Please design the lower leg of a walking robot, from the knee's fork down to the rubber foot. Datum: the knee axis; x points away from the body, z up, and y along the axis.

The fork ends in a slanting face from x = 54, z = −33 to x = 1, z = −63, 66 mm wide. Out of it stands a tenon, from x = 6 to 48 and 56 mm wide, 17 mm deep. The tenon has 2.3 mm holes for tapping screws: in each side at x = 36, z = −52 and x = 16, z = −64, and two in its outer face at y = ±15, z = −44.

The foot's sole is at z = −259. The foot is 26 mm high and 28 mm across, with an 11.7 mm hole 14 mm deep, and is held by an M4 screw from below. A metal ring, 2 mm thick with a 12.3 mm hole, lies on it. The knee can push the foot sideways with 77 N at stall. 18 a year, for indoor floors.

The shin joins a 66 mm wide fork to a 28 mm foot, and every gram at its end has to be swung. A tapered box does this: broad where the bending moment is greatest, slim at the floor. I print it in PA12 with 2 mm walls (1.6 mm at the top of the outer face), lying on its side, so that the layers run along the leg and bending doesn't pull them apart.

Halfway down, at z = −150, 77 N gives 77 × 0.109 = 8.4 N m. The two side walls alone, 44 mm deep, have a modulus of 2 × 2 × 44² / 6 = 1,290 mm³, so they see 6.5 MPa. That leaves the outer and inner faces free for six windows each, which save mass and let the powder out.

At the top a socket takes the tenon with 0.25 mm of play a side, and six tapping screws hold it. At the bottom a 12 mm spigot, 16 mm long, passes the ring and fills the foot's hole 0.3 mm tight. It holds a heat-set M4 insert for the foot's screw.

The model, in CadQuery:

```python
"""Shin."""

import cadquery as cq

PAN = {2.2: (4.2, 1.8), 2.9: (5.5, 2.4)}  # tapping screws: head, height
INSERT_L = {2.5: 4, 3: 6, 4: 8}
PRINT_PLAY = 0.25
FORK_HALF = 33
SEAM_OUT = (54, -33)
SEAM_IN = (1, -63)
SHIN_WALL, SHIN_END = 2, -231
SHIN_ROWS = [  # outer edge, inner edge, half width, bevel
    (SEAM_OUT, SEAM_IN, FORK_HALF, 2),
    ((52, -50), (-9, -81), 32, 4),
    ((23, -203), (-13, -203), 19.5, 4),
    ((14, SHIN_END), (-14, SHIN_END), 14, 8),
]
SHIN_ROOM = [((51, -55), (-9, -86), 31.5, 4), SHIN_ROWS[2], ((16, SHIN_END + 6), (-14, SHIN_END + 6), 15, 8)]  # less the wall
TENON_X = (6, 48)
TENON_HALF = 28
TENON_DEPTH = 17
SHIN_SIDE_SCREWS, SHIN_FACE_SCREWS, SHIN_SCREW_SEAT = [(36, -52), (16, -64)], (15, -44), 3
SHIN_WINDOWS = [  # across, down
    [(8, -56), (24, -56), (20, -96), (18, -96)],
    [(-1, -78), (1, -78), (9, -110), (-9, -110)],
    [(6, -132), (17, -132), (15, -159), (11, -159)],
    [(-1.5, -173), (1.5, -173), (5.5, -191), (-5.5, -191)],
]
INNER_WINDOWS = (-37, 0.84)  # shift and scale of the same pattern on the inner face
ANKLE_D = 12
ANKLE_L = 14
RING_T = 2
FOOT_D = 28


def both_sides(*points):
    """The points of a half outline, followed by their mirror images in x."""
    return (*points, *((-x, y) for x, y in reversed(points)))


def bore(at, way, d, depth):
    """A round hole from a point along a direction."""
    return cq.Solid.makeCylinder(d / 2, depth, cq.Vector(at), cq.Vector(way))


def insert_hole(at, way, d):
    """For a heat-set insert, with room for the screw's tip."""
    return bore(at, way, d + 1, INSERT_L[d] + 1)


def seam(x, below=0):
    """The point at x on the seam between knee fork and shin."""
    return x, SEAM_IN[1] + (x - SEAM_IN[0]) * (SEAM_OUT[1] - SEAM_IN[1]) / (SEAM_OUT[0] - SEAM_IN[0]) - below


def shin_socket(play, top, depth):
    """The shin's socket for the knee fork's tenon."""
    x0, x1 = TENON_X[0] - play, TENON_X[1] + play
    return (
        cq.Workplane("XZ")
        .polyline([seam(x0, top), seam(x1, top), seam(x1, depth), seam(x0, depth)])
        .close()
        .extrude(TENON_HALF + play, both=True)
        .edges("|Z")
        .chamfer(2)
    )


def shin_section(outer, inner, half, bevel, inset=0):
    way = cq.Vector(outer[0] - inner[0], 0, outer[1] - inner[1])
    length, half, bevel = way.Length / 2 - inset, half - inset, max(bevel - inset / 2, 1)
    plane = cq.Plane(cq.Vector(inner[0], 0, inner[1]) + way * 0.5, way, way.cross(cq.Vector(0, 1, 0)))
    points = both_sides((length - bevel, -half), (length, bevel - half), (length, half - bevel), (length - bevel, half))
    return cq.Wire.makePolygon([plane.toWorldCoords(p) for p in points], close=True)


def window_cutter(points, x, amount):
    """A window with rounded corners, cut along x."""
    return cq.Workplane("YZ", origin=(x, 0, 0)).polyline(points).close().extrude(amount).edges("|X").fillet(0.6)


SHIN_SCREWS = [((x, s * (TENON_HALF + SHIN_SCREW_SEAT), z), (0, s, 0)) for x, z in SHIN_SIDE_SCREWS for s in (1, -1)]
SHIN_SCREWS += [((TENON_X[1] + SHIN_SCREW_SEAT, s * SHIN_FACE_SCREWS[0], SHIN_FACE_SCREWS[1]), (1, 0, 0)) for s in (1, -1)]


def make_shin():
    """A tapered, bevelled box with six windows in its outer and inner faces."""
    shift, shrink = INNER_WINDOWS
    windows = [[(s * y, z) for y, z in window] for window in SHIN_WINDOWS for s in (1, -1) if s > 0 or window[0][0] > 0]
    shin = cq.Workplane(obj=cq.Solid.makeLoft([shin_section(*row) for row in SHIN_ROWS], True))
    shin = shin.cut(cq.Solid.makeLoft([shin_section(*row, SHIN_WALL) for row in SHIN_ROOM], True))
    shin = shin.cut(shin_socket(PRINT_PLAY, -1, TENON_DEPTH + 7))
    for window in windows:
        shin = shin.cut(window_cutter(window, FOOT_D / 2, 50))
        shin = shin.cut(window_cutter([(y, shift + shrink * z) for y, z in window], 0, -20))
    ankle = cq.Workplane("XY", origin=(0, 0, SHIN_END)).circle(ANKLE_D / 2).extrude(-(RING_T + ANKLE_L))
    shin = shin.union(ankle.faces("<Z").edges().chamfer(0.8))
    shin = shin.cut(insert_hole((0, 0, SHIN_END - RING_T - ANKLE_L), (0, 0, 1), 4))
    for at, way in SHIN_SCREWS:
        shin = shin.cut(bore(at, way, PAN[2.9][0] + 0.5, 6))
        shin = shin.cut(bore(at, cq.Vector(way) * -1, 3.2, SHIN_SCREW_SEAT))
    return shin


result = make_shin()
```
